In the left wing of a small unmanned aircraft, a thin servo has to be reached from below. This part closes the opening and carries the servo, so both come out together.

Datum: the opening's centre, with x outward and y aft; z up from the chord plane; in mm.

- Opening in the lower skin: 58.6 square, corner radius 4.3. The skin's outer face runs from about z −12 at the front edge to −10 at the rear, and the part should be flush with it.
- Frame inside: underside at z −8.5, with pilot holes for 2.2 mm tapping screws at (±24.5, ±24.5).
- Servo case: x −23 to 7, y ±15, with its underside at z −8.5. Its two ears, undersides at z −4.5, have holes at (−2, ±19.5) for 2.2 × 6.5 tapping screws.
- The control rod pulls with 92 N if the servo stalls at full travel.
- 150 a year.

One face is the wing's curve and the other a flat seat with pillars, so I sinter it from nylon and paint it to match the skin.

The plate is 58 mm square with 4 mm corners, 0.3 mm clear all round. Its inner face is flat at z −8.5, where it meets both the frame and the servo's case. The outer face follows the skin, so the thickness runs from nearly 4 mm in front to about 1.6 mm at the rear.

Two pillars, 5.6 mm across and 4 mm high, reach the servo's ears. Their 1.7 mm pilot holes go 5.2 mm deep and stay blind, so no water enters.

Four 2.5 mm holes take the frame's screws. Their heads sit in 4.8 mm recesses with 1.3 mm of nylon beneath. At the thin rear edge the heads stand about 1.2 mm proud, so the cover isn't fully flush there. To cure that, all four screws must become countersunk ones, with their heads' tops at z −10.3 and cones in place of the flat seats. Such a head is 1.1 mm deep, and the nylon at the rear holes is 1.8 mm thick, so 0.7 mm stays beneath it.

CAD program (build123d, mm):

```python
"""Left servo cover, drawn in the wing's axes: the opening's centre, the brief's datum, lies at x 639, y 575, z 0."""

import math
from bisect import bisect
from functools import cache
from build123d import *

UP, DOWN = 1, -1
CUT, COMMON = Mode.SUBTRACT, Mode.INTERSECT
ON_BASE = (Align.CENTER, Align.CENTER, Align.MIN)
TIP_X = 1025
REFLEX, REFLEX_X = 0.5, (160, 280)  # the section's tail is swept up, from nothing to all between these stations
SEAM_Y, TAIL_Y = 145, 812
EDGE = 0.6  # half the trailing edge
WING = (  # x, leading edge, trailing edge, height above and below the chord
    (0, 120, 745, 34, 24), (60, 190, 716, 33, 23), (90, 232, 704, 31, 21), (130, 280, 695, 28, 18), (180, 318, 688, 25, 15.5),
    (245, 353, 684, 23, 14), (300, 359, 682, 22, 13.5), (360, 349, 678, 22, 13.5), (430, 343, 675, 22, 13.5), (510, 367, 683, 21, 13),
    (690, 439, 708, 17.5, 11), (870, 521, 734, 14, 9), (940, 560, 743, 12, 7.8), (985, 604, 748, 9.2, 6.2), (1010, 652, 750, 6.2, 4.5),
    (1019, 684, 751, 4, 3.1), (TIP_X, 722, 751, 1.6, 1.5))
POD = (  # y, half width, height above and below the chord
    (40, 62, 36, 52), (106, 72, 45, 58), (SEAM_Y, 77, 51, 61), (240, 85, 60, 64), (322, 86, 63, 63), (415, 83, 64, 59), (508, 77, 61, 53),
    (590, 69, 57, 46), (672, 59, 51, 39), (740, 48, 45, 33), (TAIL_Y, 33, 36, 26), (890, 20, 27, 19))
SHOULDER = {UP: 2.5, DOWN: 3.2}  # fullness of the pod's section
BLEND = 1100  # fillet between pod and wing, in mm2 of squared height
STUB_RIB_X = 150
SERVO = (646, 567, -3.5)  # output face of the case
SERVO_EAR_T, SERVO_EARS = 2, ((-9, -11.5), (-9, 27.5))
SERVO_HATCH, SERVO_HATCH_AT, SERVO_FLOOR, COVER_SEAT = 58, (639, 575), -8.5, -9.8
SERVO_HATCH_SCREWS = [(SERVO_HATCH_AT[0] + a, SERVO_HATCH_AT[1] + b) for a in (-24.5, 24.5) for b in (-24.5, 24.5)]


@cache
def slopes(rows):
    """Slopes at the rows of the natural cubic spline through each column."""
    steps = [b[0] - a[0] for a, b in zip(rows, rows[1:])]
    left, right = [0, *(1 / h for h in steps)], [*(1 / h for h in steps), 0]
    columns = []
    for values in list(zip(*rows))[1:]:
        rise = [0, *(3 * (b - a) / h ** 2 for a, b, h in zip(values, values[1:], steps)), 0]
        found = [0.0] * (len(rows) + 1)
        for _ in range(40):
            for k in range(len(rows)):
                found[k] = (rise[k] + rise[k + 1] - left[k] * found[k - 1] - right[k] * found[k + 1]) / (2 * (left[k] + right[k]))
        columns.append(found)
    return list(zip(*columns))


@cache
def row(rows, s):
    """The table's values at s."""
    k = min(max(bisect(rows, (s,)) - 1, 0), len(rows) - 2)
    h = rows[k + 1][0] - rows[k][0]
    t = (s - rows[k][0]) / h
    return [(1 + 2 * t) * (1 - t) ** 2 * a + t * (1 - t) ** 2 * h * p + t * t * (3 - 2 * t) * b + t * t * (t - 1) * h * q
            for a, b, p, q in zip(rows[k][1:], rows[k + 1][1:], *slopes(rows)[k:k + 2])]


def square(x, y, side):
    """The squared height of the skin, negative outside the plan: a reflexed aerofoil that is filleted into the pod."""
    x = abs(x)
    nose, tail, above, below = row(WING, x)
    u = (y - nose) / (tail - nose)
    v = min(max(u, 0), 1)
    crest = 3.09 * above * (1 - 0.55 * v)
    ramp = min(max((x - REFLEX_X[0]) / (REFLEX_X[1] - REFLEX_X[0]), 0), 1)
    reflex = 1 - side * REFLEX * ramp ** 2 * (3 - 2 * ramp) * v ** 2
    wing = u * ((crest * reflex * (1 - v)) ** 2 + EDGE ** 2) if u < 1 else EDGE ** 2 - 1.5 * (y - tail) ** 2 - 0.3 * (y - tail)
    wing_ratio = (2.6 * below / crest) ** 2
    if x > STUB_RIB_X:
        return wing if side == UP else wing * wing_ratio
    half, top, bottom = row(POD, y)
    q = x / half + 1e-7
    pod = top ** 2 * (1 - q ** SHOULDER[UP] - max((SEAM_Y - 10 - y) / 70, (y - TAIL_Y + 6) / 50, 0) ** 3)
    pod_ratio = (bottom / top) ** 2 * (1 - q ** SHOULDER[DOWN]) / (1 - q ** SHOULDER[UP])
    reach = BLEND + max(wing, 0)
    near = max(1 - abs(pod - wing) / reach, 0)
    share = 1 - near ** 2 / 2 if pod > wing else near ** 2 / 2
    upper = max(pod, wing) + reach / 6 * near ** 3
    return upper if side == UP else upper * (share * pod_ratio + (1 - share) * wing_ratio)


def height(x, y, side=UP):
    return math.sqrt(max(square(x, y, side), 0))


def lean(x, y, side):
    """The skin's outward normal, not scaled."""
    d = 0.01
    return Vector((square(x - d, y, side) - square(x + d, y, side)) / (2 * d), (square(x, y - d, side) - square(x, y + d, side)) / (2 * d), 2 * height(x, y, side))


def under(x, y, side, depth):
    """The height of the face that lies depth under the skin, or over it if depth is negative."""
    n = lean(x, y, side)
    run = depth / (math.hypot(n.X, n.Y) or 1)
    turns = [k * math.pi / 24 for k in range(12)]
    return (min if depth > 0 else max)(height(x + n.X * run * math.sin(a), y + n.Y * run * math.sin(a), side) - depth * math.cos(a) for a in turns)


def steps(a, b, count):
    return [a + (b - a) * k / count for k in range(count + 1)]


def slab(x0, x1, y0, y1, side, depth, z):
    """All between the level z and the face that lies depth under the skin, over a rectangle of the plan."""
    wires = []
    for x in steps(x0, x1, 6):
        points = [Vector(x, y, side * under(x, y, side, depth)) for y in steps(y0, y1, 8)]
        corners = [points[-1], (x, y1, z), (x, y0, z), points[0]]
        wires.append(Wire([Edge.make_spline(points, parameters=list(range(9))), *(Edge.make_line(p, q) for p, q in zip(corners, corners[1:]))]))
    return Solid.make_loft(wires)


def prism(sketch, z0, z1):
    return Solid.extrude(sketch.face().translate((0, 0, z0)), (0, 0, z1 - z0))


def rounded(corners):
    """A polygon from (x, y, corner radius)."""
    with BuildSketch() as sketch:
        with BuildLine():
            ends = []
            for before, here, after in zip([corners[-1], *corners], corners, [*corners[1:], corners[0]]):
                p, radius = Vector(here[:2]), here[2]
                a, b = (Vector(before[:2]) - p).normalized(), (Vector(after[:2]) - p).normalized()
                half = math.acos(a.dot(b)) / 2
                ends.append((p + a * radius / math.tan(half), p + b * radius / math.tan(half)))
                if radius:
                    ThreePointArc(ends[-1][0], p + (a + b).normalized() * radius * (1 / math.sin(half) - 1), ends[-1][1])
            for (_, start), (end, _) in zip(ends, [*ends[1:], ends[0]]):
                Line(start, end)
        make_face()
    return sketch.sketch if sketch.face().normal_at().Z > 0 else Sketch([-sketch.face()])


def panel_outline(half, y0, y1, radius):
    return rounded([(half, y0, radius), (half, y1, radius), (-half, y1, radius), (-half, y0, radius)])


@cache
def make_left_servo_cover():
    x, y = SERVO_HATCH_AT
    half = SERVO_HATCH / 2
    with BuildPart() as part:
        add(slab(x - half - 1, x + half + 1, y - half - 1, y + half + 1, DOWN, 0.01, SERVO_FLOOR))
        add(prism(Pos(x, 0) * panel_outline(half, y - half, y + half, 4), -20, 0), mode=COMMON)
        with Locations(*[(SERVO[0] + a, SERVO[1] + b, SERVO_FLOOR) for a, b in SERVO_EARS]):
            Cylinder(2.8, SERVO[2] - SERVO_EAR_T / 2 - SERVO_FLOOR, align=ON_BASE)
        with Locations(*[(SERVO[0] + a, SERVO[1] + b, SERVO[2] - SERVO_EAR_T / 2) for a, b in SERVO_EARS]):
            Hole(0.85, 5.2)
        for a, b in SERVO_HATCH_SCREWS:
            with Locations(Location((a, b, COVER_SEAT), (180, 0, 0))):
                Hole(1.25, 6)
                Cylinder(2.4, 5, align=ON_BASE, mode=CUT)
    return part.part


result = make_left_servo_cover()
```
